The sitter's right forearm rests on this piece, and the hand pushes on its front end to rise. Datum: the centre of its rear joint, on the front face of the chair's back post.

- Back post: bore 16 mm in diameter and 24.5 deep, running straight back.
- Side post: upright round head, 12 mm in diameter, 164 mm forward and 45 outboard; its top is 5 mm above the datum.
- Front post: 356 mm forward and 18 outboard; shoulder 28 mm square, 13 mm up, with a tenon 14 wide, 28 front to back and 12 high.
- The seat panel is 205 mm below the datum; the arm's top should be 180 to 270 mm above the panel.
- The end must run on past the front post as a hand rest.
- Loads: 700 N down on the tip, 300 N sideways.
- 200 a year, indoors.

Three fixed points set the line: out from the back post to the side post, in again over the front post, then outward to the tip. The arm follows them in a flowing curve, about 16 mm thick and round at the back, and 25 mm thick with a flat pad 50 mm wide at the front.

The pad runs 91 mm past the front post's centre. 700 N on the tip acts 77 mm from the post's face and makes 54 N·m. The section beside the mortise has a modulus of about 1,900 mm³, so it sees 28 MPa, under a third of walnut's strength.

The thin root leaves the back post at about 24 degrees. I turn the grain 10 degrees outward, so that it crosses the root at about 14. The arm is routed from two sides of a plank with a ball cutter and has no undercuts. A flat seat is cut into the underside for the front post's square shoulder, which a rounded surface could not meet.

The side post's bore ends 6 mm above the datum, 1 mm over the top of the post's head. A bore that ended level with the head would leave no room for glue, and the post could hold the arm off the front post's shoulder.

CAD program (FreeCAD, mm):

```python
"""Right arm."""

from math import cos, radians, sqrt
import FreeCAD as App
import Part
from FreeCAD import Vector

PLAY = 0.1  # glue line on each side of a tenon
SPARE = 0.5  # room for glue at the bottom of a mortise
CUTTER_R = 3  # radius in routed corners
SEAT_Z = 482
LEG_D = 36
LEG_Y = 184
LEG_IN_Y = LEG_Y - LEG_D / 2
ROUND = 4 * (sqrt(2) - 1) / 3  # the fullness of a circle
ARM_ROOT_X, ARM_Z, ARM_ROOT_D = 212, 675, 16
ARM_ROOT = Vector(ARM_ROOT_X, LEG_IN_Y, ARM_Z)
ARM_TENON_L = 24
ARM_GRAIN = 10  # the grain turns outward with the arm's thin root, which would otherwise be short-grained
ARM = [(LEG_IN_Y, ARM_ROOT_X, ARM_Z, ARM_ROOT_D - PLAY, ARM_ROOT_D - PLAY, ROUND), (130, 228, 675, 19, 19, 0.57),
       (85, 244, 676, 21, 20, 0.6), (40, 254, 677, 23, 21, 0.63), (-5, 257, 680, 25, 21, 0.66), (-60, 253, 684, 28, 21, 0.7),
       (-115, 246, 689, 33, 22, 0.72), (-165, 238, 693, 42, 23, 0.74), (-205, 237, 696, 48, 24, 0.74), (-235, 243, 698, 50, 25, 0.74),
       (-258, 251, 699, 48, 25, 0.7), (-272, 256, 699, 35, 21, 0.64), (-279, 258, 699, 19, 13, ROUND), (-281, 259, 699, 6, 5, ROUND)]
SIDE_POST_Y = 2
SIDE_POST = [(SEAT_Z, 226, 18), (512, 231, 17), (538, 239, 16), (564, 248, 15), (592, 255, 14), (628, 257, 13), (664, 257, 12)]  # z, x, diameter
SIDE_POST_HEAD = 16
SIDE_POST_ROOM = 1  # over the head, for glue, so that the post can't hold the arm off the gooseneck's shoulder
GOOSE_W, GOOSE_X, GOOSE_Y, GOOSE_TOP = 28, 230, -126, 688
GOOSE_R = 130
GOOSE_TURN = 41
GOOSE_TENON, GOOSE_HEAD = 14, 12  # thickness and length of the tenon in the arm
GOOSE_REACH = 2 * GOOSE_R * (1 - cos(radians(GOOSE_TURN)))


def mortise(part, at, thick, wide, long):
    """Cuts the room for a tenon, with square corners."""
    thick, wide = thick + 2 * PLAY, wide + 2 * PLAY
    room = Part.makeBox(thick, wide, long + SPARE, at - Vector(thick / 2, wide / 2, 0))
    return part.cut(room)


def socket(part, top, w, d, deep):
    """Cuts a room with round corners, downward from top."""
    w, d = w + 2 * PLAY, d + 2 * PLAY
    room = Part.makeBox(w, d, deep, top - Vector(w / 2, d / 2, deep))
    upright = [edge for edge in room.Edges if edge.BoundBox.ZLength > deep / 2]
    return part.cut(room.makeFillet(CUTTER_R, upright))


def oval(center, w, h, full):
    """A section between an ellipse (ROUND) and a rectangle with well-rounded corners (1)."""
    a, b = w / 2, h / 2
    poles = [(a, 0), (a, b * full), (a * full, b), (-a * full, b), (-a, b * full),
             (-a, -b * full), (-a * full, -b), (a * full, -b), (a, -b * full), (a, 0)]
    curve = Part.BSplineCurve()
    curve.buildFromPolesMultsKnots(
        [center + Vector(x, 0, z) for x, z in poles], [4, 2, 2, 2, 4], [0, 1, 2, 3, 4], False, 3
    )
    return Part.Wire(curve.toShape())


def arm_body():
    """The right arm without its sockets, from the point where it enters the rear post."""
    rings = [oval(Vector(x, y, z) - ARM_ROOT, *size) for y, x, z, *size in ARM]
    body = Part.makeLoft(rings, True, False, False, 8)
    tenon = Part.Face(rings[0]).extrude(Vector(0, ARM_TENON_L, 0))
    return body.fuse(tenon)


def head_mortise():
    """For the tenon of the front post, which is a gooseneck"""
    return Vector(GOOSE_X, GOOSE_Y - GOOSE_REACH, GOOSE_TOP) - ARM_ROOT, GOOSE_TENON, GOOSE_W, GOOSE_HEAD


z, x, d = SIDE_POST[-1]
arm = arm_body()
arm = socket(arm, head_mortise()[0], GOOSE_W, GOOSE_W, GOOSE_W)  # flat seat for the gooseneck's shoulder
arm = mortise(arm, *head_mortise())
reach = SIDE_POST_HEAD + SIDE_POST_ROOM
arm = arm.cut(Part.makeCylinder(d / 2, 2 * reach, Vector(x, SIDE_POST_Y, z - reach) - ARM_ROOT))

result = arm.removeSplitter().rotated(Vector(0, 0, 0), Vector(0, 0, 1), -ARM_GRAIN)
Part.show(result)
```
